This cover closes the gear train of a model car's steering servo and hangs the whole servo in the car. Sizes are in mm, heights from the servo's base, x from the output axis.

- Car posts: 4.2 holes on 42.8 x 7.6, centred at x 6.2, open to the ends by 2.5 slots; ear tops at 21.6.
- Case below: 36 x 14.8 at a seam 16.6 high, with a spigot up to 18. Four 1.4 screws on 33 x 12 reach 21.
- Output bush: 8 outside, 6 bore, from 26.6 to 28.6, with 72 N sideways.
- Gear pins, both ending at 27.8: 1.5 at x 7.85, 1.2 at x 13.85.
- Keep three gears down with 0.15 float: output wheel (12.6 across) at 24.4; middle gear at 25.55, inside a 4.6 recess; outer gear at 26.45.
- A 100 N push on the output reaches the ears.
- Dusty outdoor use; 200,000 a year.

One moulding in PA6 with 30% glass holds the bush, both pin tops and the ears, so their positions come from one tool. The bush's seat is 0.05 mm tight, and two studs are staked hot over its end. The pin sockets are nominally 0.01 mm loose, with 0.2 mm of end room, so that the cover can be pushed on by hand.

The bosses reach down to different heights because each also keeps its gear down. The middle one enters the gear's recess, and a collar round the bush stops the output wheel.

The ears are 1.8 mm thick. The one nearer the output takes 65 N of the 100 N push, 3.4 mm from the wall: 65 x 3.4 / (14.9 x 1.8² / 6) = 27 MPa. A 0.4 mm fillet blends its upper face into the end wall. The push pulls on the lower face, though, where the corner is drawn sharp. The mould must round that corner by at least 0.1 mm. The stress then peaks at about 2.4 x 27 = 65 MPa; moist PA6 with 30% glass breaks at about 100 MPa, so the ear holds. The raised roof is 1.2 mm, but only 0.8 over the pin sockets, 0.55 where the gate's dimple lies over the outer one, and 0.5 over the bush. The side walls are scooped where the output wheel turns. The gate sits in a dimple, so its stub does not stand proud.

The model, in CadQuery:

```python
"""Top cover, drawn with its studs staked. All seats are moulded to size. As it leaves the mould, its studs stand, 0.9 across and 1.8 high (staked = False)."""

import math
import cadquery as cq

DRAFT = 0.5
CASE_L, CASE_W, CASE_R = 36, 14.8, 1  # at the upper seam
CASE_X = 6.2  # middle of the case, from the output axis
UPPER_SEAM = 16.6
ROOF_Z = 28.8
SHOULDER_R = 0.7
BLEND_R = 0.3
SEAM_BREAK = 0.1
EAR_Z, EAR_T, EAR_SPAN, EAR_ROOT_R = 19.8, 1.8, 49, 0.4
MOUNT_L, MOUNT_W, MOUNT_D, MOUNT_SLOT = 42.8, 7.6, 4.2, 2.5  # mates with the car's servo posts
SHOULDERS = [(-12.5, 25.4), (-3.4, 28.5), (15.7, 28.5), (16.2, 27.8), (25, 25.2)]  # side view, X and Z
HUMP = [(-9.7, 25.6), (-7.5, ROOF_Z), (20.6, ROOF_Z), (23.1, 25.2)]
HUMP_W = 13
BOSS_D, RELIEF_H = 12.4, 0.3  # the round boss and the label frame stand equally high
FRAME_X, FRAME_L, FRAME_W, FRAME_RIM = 13.7, 8.7, 13, 0.55
DIMPLE_D, DIMPLE_DEPTH, PIP_D = 2, 0.25, 0.8  # round the gates
EJECTOR_L = 46  # between the ejector marks
SCREW_L, SCREW_W = 33, 12  # pattern of the case screws
WALL = 1
ROOF_T = 1.2
RIB_T = 0.9
DECK_Z = 18
SKIRT_T = 0.8
FIT = 0.1
POST_R = 1.8
PILOT_D = 1.15
PILOT_DEPTH = 5.2
LEAD_IN, SEAT_LEAD_IN, INSIDE_R = 0.3, 0.15, 0.25
MIDDLE_BOSS_D = 4
OUTER_BOSS_D = 3.2
BUSH_BOSS_D = 10.2
STAKE_X, STAKE_Y, STUD_D, STAKE_D, STAKE_H = -1.2, 4.45, 0.9, 2.2, 0.3  # two studs, and their heads over the bush
RUN, END_FLOAT = 0.2, 0.15  # least gap between a wheel and what it passes, and each gear's axial play
GAP = RUN + END_FLOAT  # above a wheel, so that RUN is left when it floats up
STAGE_2 = (0.2, 12, 48, 0.6, -0.6, 0.02)  # bronze on steel
STAGE_3 = (0.3, 9, 30, 0.45, 0.05, 0.012)  # steel on steel; 35 N at stall, 215 MPa at the wheel's roots
STAGE_4 = (0.4, 9, 29, 0.45, 0.25, 0.012)  # steel on brass; 81 N at stall, 125 MPa at the wheel's roots
MIDDLE_X = 7.85  # centres of the last stage, opened for its shifts
OUTER_X = MIDDLE_X + STAGE_2[0] * (STAGE_2[1] + STAGE_2[2]) / 2
WHEEL_1_T = 1
WHEEL_2_T = 0.9
WHEEL_4_T = 3.6
WEB_T = 0.8
WHEEL_1_Z = DECK_Z + RUN
WHEEL_2_Z = WHEEL_1_Z + WHEEL_1_T + GAP
WHEEL_4_Z = WHEEL_2_Z + WHEEL_2_T + GAP
WHEEL_3_Z = WHEEL_4_Z + WHEEL_4_T + GAP
BUSH_PRESS = 0.05
PIN_SLIP = 0.01
BREAK = 0.1
MIDDLE_PIN_D = 1.5
OUTER_PIN_D = 1.2
PIN_TOP_Z = 27.8
PIN_ROOM = 0.2
BUSH_Z, BUSH_BORE, BUSH_D, BUSH_L = 26.6, 6, 8, 2
LEAN = math.tan(math.radians(DRAFT))
CEILING_Z = ROOF_Z - ROOF_T
BOSS_Z = ROOF_Z + RELIEF_H
WHEEL_4_TOP = WHEEL_4_Z + WHEEL_4_T
PINION_2_TOP, WEB_3_TOP = BUSH_Z - END_FLOAT, WHEEL_3_Z + WEB_T  # the faces that the top cover's bosses keep down
CORNERS = [(CASE_X + i * SCREW_L / 2, j * SCREW_W / 2) for i in (-1, 1) for j in (-1, 1)]
STAKES = [(STAKE_X, j * STAKE_Y) for j in (-1, 1)]


def level(z, x=0.0):
    return cq.Workplane("XY", origin=(x, 0, z))


def wheel_of(stage):
    return stage[0], stage[2], stage[4], stage[5]


def tip_d(gear):
    """Pinions are topped by a tenth of the module, which keeps a land on their teeth."""
    module, teeth, shift, _ = gear
    return round(module * (teeth + 2 + 2 * shift - 0.2 * (teeth < 17)), 2)


WHEEL_3_SWEEP, WHEEL_4_SWEEP = [tip_d(wheel_of(stage)) / 2 + RUN for stage in (STAGE_3, STAGE_4)]


def case_outline(grow=0.0):
    """The case in plan about its middle, grown by so much a side."""
    return cq.Sketch().rect(CASE_L + 2 * grow, CASE_W + 2 * grow).vertices().fillet(CASE_R + grow)


def corner_outline(radius):
    """The four corners of the case, each rounded about its screw."""
    return (
        cq.Sketch()
        .rarray(SCREW_L + 2 * radius, SCREW_W + 2 * radius, 2, 2)
        .rect(4 * radius, 4 * radius)
        .reset()
        .vertices()
        .fillet(radius)
    )


def side_view(points, drop=0.0, inset=0.0):
    """The area under a roof line, down to the upper seam; drop and inset give the inner face of its wall."""
    line = [(x + inset * (1 if x < CASE_X else -1), z - drop) for x, z in points]
    return cq.Workplane("XZ").polyline([(line[0][0], UPPER_SEAM), *line, (line[-1][0], UPPER_SEAM)]).close()


def turned(points):
    """A shape turned about Z, from the radius and height of its half section."""
    return cq.Workplane("XZ").polyline(points).close().revolve(360, (0, 0, 0), (0, 1, 0))


def socket(d, depth, lead=LEAD_IN):
    """A hole along +Z with a lead-in at its mouth."""
    return turned([(0, 0), (d / 2 + lead * 0.6, 0), (d / 2, lead), (d / 2, depth), (0, depth)])


def post(d, height):
    """A drafted boss or core pin, d across at z = 0; a negative height hangs down."""
    return turned([(0, 0), (d / 2, 0), (d / 2 - abs(height) * LEAN, height), (0, height)])


def dimple(d=DIMPLE_D, depth=DIMPLE_DEPTH, pip_d=PIP_D):
    """The hollow round a pin gate, below z = 0, with the gate's pip left in it."""
    return turned([(pip_d / 2, 0), (pip_d / 2, -depth), (d / 2 - depth, -depth), (d / 2, 0)])


def drafted_room(wall, top):
    """The inside of the case from the upper seam up, its sides leaning in; the corners round the screws stay full."""
    height = top - UPPER_SEAM
    corners = level(UPPER_SEAM, CASE_X).placeSketch(corner_outline(POST_R)).extrude(height, taper=-DRAFT)
    return (
        level(UPPER_SEAM, CASE_X)
        .rect(CASE_L - 2 * wall, CASE_W - 2 * wall)
        .extrude(height, taper=DRAFT)
        .cut(corners)
    )


def ear_blend():
    """The fillet between the ears and the end walls; it runs out round the corners."""
    top = EAR_Z + EAR_T
    root = cq.selectors.BoxSelector(
        (CASE_X - CASE_L / 2 - FIT, -CASE_W / 2 - FIT, top - FIT),
        (CASE_X + CASE_L / 2 + FIT, CASE_W / 2 + FIT, top + FIT),
    )
    return (
        level(top - EAR_T / 2, CASE_X)
        .placeSketch(case_outline(2 * EAR_ROOT_R))
        .extrude(EAR_T / 2)
        .union(level(top, CASE_X).placeSketch(case_outline()).extrude(2 * EAR_ROOT_R))
        .edges(root)
        .fillet(EAR_ROOT_R)
        .intersect(level(top, CASE_X).box(EAR_SPAN, CASE_W - FIT, 2 * EAR_T))
    )


def top_skin():
    """The top cover's outer body: sloped shoulders, the raised roof and the two ears."""
    grow = (EAR_Z - UPPER_SEAM) * LEAN
    shoulders = (
        level(EAR_Z, CASE_X)
        .placeSketch(case_outline(grow))
        .extrude(BOSS_Z - EAR_Z, taper=DRAFT)
        .intersect(side_view(SHOULDERS).extrude(CASE_W, both=True))
        .edges()
        .filter(lambda e: e.BoundingBox().zmin > EAR_Z + EAR_T and e.BoundingBox().ylen < CASE_W - CASE_R)
        .fillet(SHOULDER_R)
    )
    skirt = level(UPPER_SEAM, CASE_X).placeSketch(case_outline()).extrude(EAR_Z - UPPER_SEAM, taper=-DRAFT)
    hump = (
        side_view(HUMP)
        .extrude(HUMP_W / 2, both=True)
        .edges()
        .filter(lambda e: e.Center().z > HUMP[0][1] + 1 and e.Length() < CASE_L / 2)
        .fillet(BLEND_R)
    )
    ears = level(EAR_Z, CASE_X).rect(EAR_SPAN, CASE_W + 2 * grow).extrude(EAR_T, taper=DRAFT)
    return (
        shoulders.union(skirt)
        .union(hump)
        .union(ears)
        .union(ear_blend())
        .faces("<Z")
        .edges()
        .chamfer(SEAM_BREAK)
    )


def gear_room():
    """The hollow of the top cover."""
    slopes = [*SHOULDERS[:2], (OUTER_X, SHOULDERS[2][1]), SHOULDERS[-1]]
    ceiling = (
        side_view(slopes, ROOF_T - ROOF_Z + SHOULDERS[2][1])
        .extrude(CASE_W, both=True)
        .union(side_view(HUMP, ROOF_T, ROOF_T / 2).extrude(HUMP_W / 2 - WALL, both=True))
        .faces(">Z")
        .edges()
        .fillet(INSIDE_R)
    )
    return drafted_room(WALL, ROOF_Z).intersect(ceiling)


staked = True

cover = top_skin()

# mounting holes, slotted to the ends of the ears
cover = cover.cut(level(EAR_Z, CASE_X).rarray(MOUNT_L, MOUNT_W, 2, 2).circle(MOUNT_D / 2).extrude(EAR_T))
cover = cover.cut(
    level(EAR_Z, CASE_X).rarray(EAR_SPAN, MOUNT_W, 2, 2).rect(EAR_SPAN - MOUNT_L, MOUNT_SLOT).extrude(EAR_T)
)

# ejector marks under the ears
cover = cover.cut(
    level(EAR_Z, CASE_X).pushPoints([(-EJECTOR_L / 2, 0), (EJECTOR_L / 2, 0)]).circle(DIMPLE_D / 2).extrude(BREAK)
)

# round boss, label frame and gate dimple
frame = (
    level(ROOF_Z, FRAME_X)
    .rect(FRAME_L, FRAME_W)
    .rect(FRAME_L - 2 * FRAME_RIM, FRAME_W - 2 * FRAME_RIM)
    .extrude(RELIEF_H)
)
cover = (
    cover.union(level(ROOF_Z).circle(BOSS_D / 2).extrude(RELIEF_H))
    .union(frame)
    .edges(">Z")
    .chamfer(BREAK)
    .cut(dimple().translate((FRAME_X, 0, ROOF_Z)))
)

# hollow, and the rebate that takes the deck
cover = cover.cut(gear_room()).cut(drafted_room(SKIRT_T, DECK_Z + RUN))

# the side walls are scooped for the output wheel
cover = cover.cut(post(2 * WHEEL_4_SWEEP + FIT, WHEEL_3_Z - DECK_Z).translate((0, 0, DECK_Z)))

# bosses for the bush and both pins, tied by a rib; the middle one reaches down into the third wheel
pins = (
    (MIDDLE_X, MIDDLE_BOSS_D, MIDDLE_PIN_D, WEB_3_TOP + END_FLOAT),
    (OUTER_X, OUTER_BOSS_D, OUTER_PIN_D, PINION_2_TOP + END_FLOAT),
)
cover = cover.union(post(BUSH_BOSS_D, BUSH_Z - CEILING_Z).translate((0, 0, CEILING_Z)))
cover = cover.union(
    level(BUSH_Z + RUN).box(OUTER_X, RIB_T, CEILING_Z - BUSH_Z - RUN, centered=(False, True, False))
)
for x, boss_d, _, mouth in pins:
    cover = cover.union(post(boss_d, mouth - CEILING_Z).translate((x, 0, CEILING_Z)))

# a thrust collar bears on the output wheel's plain face, inside its teeth; it is open for the third wheel and the staking tool
collar_z = WHEEL_4_TOP + END_FLOAT
collar_h = BUSH_Z - collar_z
collar = (
    level(collar_z)
    .circle(BUSH_BOSS_D / 2 - BREAK / 2)
    .circle(BUSH_D / 2 + RUN)
    .extrude(collar_h)
    .cut(level(collar_z, MIDDLE_X).circle(WHEEL_3_SWEEP + BREAK).extrude(collar_h))
    .cut(level(collar_z).pushPoints(STAKES).circle(STAKE_D / 2 + 2 * RUN).extrude(collar_h))
)
cover = cover.union(collar)

# seats of bush and pins, and the screws' pilot holes
cover = cover.cut(socket(BUSH_D - BUSH_PRESS, BUSH_L).translate((0, 0, BUSH_Z)))
cover = cover.cut(level(BUSH_Z).circle(BUSH_BORE / 2 + RUN / 2).extrude(BOSS_Z - BUSH_Z))
for x, _, pin_d, mouth in pins:
    cover = cover.cut(socket(pin_d + PIN_SLIP, PIN_TOP_Z + PIN_ROOM - mouth, SEAT_LEAD_IN).translate((x, 0, mouth)))
for x, y in CORNERS:
    cover = cover.cut(socket(PILOT_D, PILOT_DEPTH).translate((x, y, UPPER_SEAM)))

# two studs are staked hot over the end of the bush
stud_d, stud_h = (STAKE_D, STAKE_H) if staked else (STUD_D, STAKE_H * (STAKE_D / STUD_D) ** 2)
cover = cover.union(level(BUSH_Z - stud_h).pushPoints(STAKES).circle(stud_d / 2).extrude(stud_h))

result = cover
```
